When a laden 92 t vehicle breaks down, a tractor drags it away by two eyes at its end, perhaps with the brakes still on. Design one eye.

It stands on an upright steel wall. Directly behind that wall, in the eye's own upright plane, a frame plate leads the pull into the girders; its brace meets the wall 785 mm above the ground, so the pull should act at that height. The housing's front plane is 218 mm ahead of the wall, and the eye has to stay behind it. A standard 17 t bow shackle must fit, with a 42 mm pin and a 60 mm jaw.

Against locked brakes each eye sees 106 kN, up to 15° to the side. It sits in the open, in salt air, and may go unused for years. 240 a year.

The sideways part of the pull decides the thickness. At 15° it is 27 kN, and it acts 138 mm in front of the wall: 3.8 kNm on a foot 200 mm high and 30 thick is 126 MPa. The straight pull adds 17. In S355 that leaves a factor of more than two.

The eye is one plasma-cut plate, welded upright to the wall in line with the frame plate behind, so a straight pull doesn't bend the wall. The 30 mm plate also goes easily into the shackle's 60 mm jaw.

The hole is 50 mm, loose enough to push a 42 mm pin through paint and rust. A radius of 70 round it leaves 45 mm of steel on each side, where 106 kN gives 39 MPa. The tip ends 208 mm from the wall, behind the housing's front. From there the plate widens to its foot, for a longer weld.

The part in CadQuery (millimetres):

```python
"""Tow eye, about the middle of its hole. It is drawn lying flat: X points away from the wall on which its foot stands, Y up, and Z across the vehicle."""

import cadquery as cq

WALL_X = 6990
WALL_T = 12
WALL_FACE = WALL_X + WALL_T
TOW_X = 7140
TOW_R = 70
TOW_HOLE = 50
TOW_FOOT = 200
TOW_T = 30

foot = WALL_FACE - TOW_X
result = (
    cq.Workplane("XY")
    .circle(TOW_HOLE / 2)
    .moveTo(foot, -TOW_FOOT / 2)
    .lineTo(0, -TOW_R)
    .threePointArc((TOW_R, 0), (0, TOW_R))
    .lineTo(foot, TOW_FOOT / 2)
    .close()
    .extrude(TOW_T / 2, both=True)
)
```
